Design the fixed conductor that joins a plug-in contact cluster to a main terminal, through the cradle's insulating rear wall. It carries 630 A, and 65 kA for 1 s.

All depths are from the wall's front face, on the axis of a 46.4 mm square window with 4 mm corners. The wall is 5 thick; its window is bevelled 2 mm in front.

Behind: the terminal's flat flange seats 6.6 back, with four M6 screws on a 34 mm square, reaching 11.3 into your part. A 2 mm gasket, squeezed to 1.6, lies between flange and wall.

In front: eight fingers above and eight below, 41 mm wide together, grip two faces 15 apart, touching 11.5 forward. The cluster's two side plates stand 41 apart; their heels rest 6 forward, and a 4 mm pin ties them to your part 14 forward. The breaker's stab stops 22 forward. A shroud leaves 56 x 63 at the wall.

Plugging in pushes each stub back with 1.3 kN / 6 = 220 N. Make 18,000 a year.

The current decides the material: copper, silvered all over for the sake of its contact faces. The shape steps from a wide collar to a narrow tongue, so it is forged with 3° of draft. Only the tongue, the joint face and the holes are machined.

The tongue is 41 x 15, as wide as the fingers and as thick as they need. That is 615 mm², or 1.0 A/mm² at 630 A. At 65 kA it is 106 A/mm², which warms copper by about 60 K in 1 s. It ends 19.5 forward, 2.5 short of the stab. The pin's hole lies ahead of the fingers' contact line, so it takes no section from the current's path.

The collar, 55 x 62 and 6 thick, passes the plugging force to the wall and gives the side plates' heels their seat.

The 46 mm square boss is 6.6 long and stands 1.6 proud of the 5 mm wall. The terminal's screws therefore clamp copper on copper, and creeping plastic can't loosen the joint. Collar and boss together give 12.6 mm of M6 thread.

The part in FreeCAD (millimetres):

```python
"""Cluster stub. The origin is the cluster's middle, on the window's axis and 23 in front of the wall's front face; y runs to the rear."""

import math

import FreeCAD as App
import Part
from FreeCAD import Vector


def wide(size):
    return (-size / 2, size / 2)


def grid(us, vs):
    return [(u, v) for u in us for v in vs]


BAR_T = 15
WALL_Y = (315, 320)
FORGE_DRAFT, PAD_R, POST_R, ROOT_R = 3, 4, 1, 2
TERMINAL_SCREWS = grid(wide(34), wide(34))
GASKET_T, GASKET_SQUEEZE = 2, 0.4
JOINT_Y = WALL_Y[1] + GASKET_T - GASKET_SQUEEZE  # where copper meets copper
STUB_BOSS, STUB_COLLAR, STUB_COLLAR_T = 46, (55, 62), 6
CLUSTER_Y = 292
CLUSTER_FINGERS = 8
CLUSTER_PITCH = 5.1
CLUSTER_W = CLUSTER_FINGERS * CLUSTER_PITCH + 0.2
CLUSTER_PINS = [(0, -25.84), (0, -14.5), (9, 0), (0, 14.5), (0, 25.84)]
STUB_END = 3.5
SNUG = 0.02


def pad(w, h, r, y):
    """A rounded rectangle, w along x and h along z, at height y."""
    edges = []
    corners = [(1, 1, 0), (-1, 1, 90), (-1, -1, 180), (1, -1, 270)]
    arcs = []
    for sx, sz, start in corners:
        cx, cz = sx * (w / 2 - r), sz * (h / 2 - r)
        arcs.append([
            Vector(cx + r * math.cos(math.radians(a)), y, cz + r * math.sin(math.radians(a)))
            for a in (start, start + 45, start + 90)
        ])
    for i, arc in enumerate(arcs):
        edges.append(Part.Arc(*arc).toShape())
        edges.append(Part.makeLine(arc[2], arcs[(i + 1) % 4][0]))
    return Part.Wire(edges)


def prism(w, h, r, ends, draft=0):
    """Extrudes a rounded rectangle along y; draft narrows it toward the second end."""
    run = ends[1] - ends[0]
    base = pad(w, h, r, ends[0])
    if not draft:
        return Part.Face(base).extrude(Vector(0, run, 0))
    inset = abs(run) * math.tan(math.radians(draft))
    tip = pad(w - 2 * inset, h - 2 * inset, r - inset, ends[1])
    return Part.makeLoft([base, tip], True, True)


def post(part, w, h, r, ends, draft=0):
    """A post along y that is blended into the pad under its first end."""
    part = part.fuse(prism(w, h, r, ends, draft)).removeSplitter()
    root = [
        e for e in part.Edges
        if all(abs(v.Y - ends[0]) < 0.001 for v in e.Vertexes)
        and abs(e.CenterOfMass.x) < w / 2 + 0.01
        and abs(e.CenterOfMass.z) < h / 2 + 0.01
    ]
    return part.makeFillet(ROOT_R, root)


STUB_ROOT = WALL_Y[0] - CLUSTER_Y - STUB_COLLAR_T


def stub_head():
    """The collar bears on the rear wall; the boss passes through it and stands proud, so the terminal's screws clamp only copper."""
    front, rear = (y - CLUSTER_Y for y in (WALL_Y[0], JOINT_Y))
    collar = prism(*STUB_COLLAR, PAD_R, (front, STUB_ROOT), FORGE_DRAFT)
    return post(collar, STUB_BOSS, STUB_BOSS, PAD_R, (front, rear), FORGE_DRAFT)


stub = stub_head()
stub = post(stub, CLUSTER_W, BAR_T, POST_R, (STUB_ROOT, STUB_END))

holes = [
    Part.makeCylinder(6 / 2, 1000, Vector(x, -500, z), Vector(0, 1, 0))
    for x, z in TERMINAL_SCREWS
]
pin_y, pin_z = CLUSTER_PINS[2]
holes.append(Part.makeCylinder((4 - SNUG) / 2, 1000, Vector(-500, pin_y, pin_z), Vector(1, 0, 0)))

result = stub.cut(holes)
Part.show(result)
```
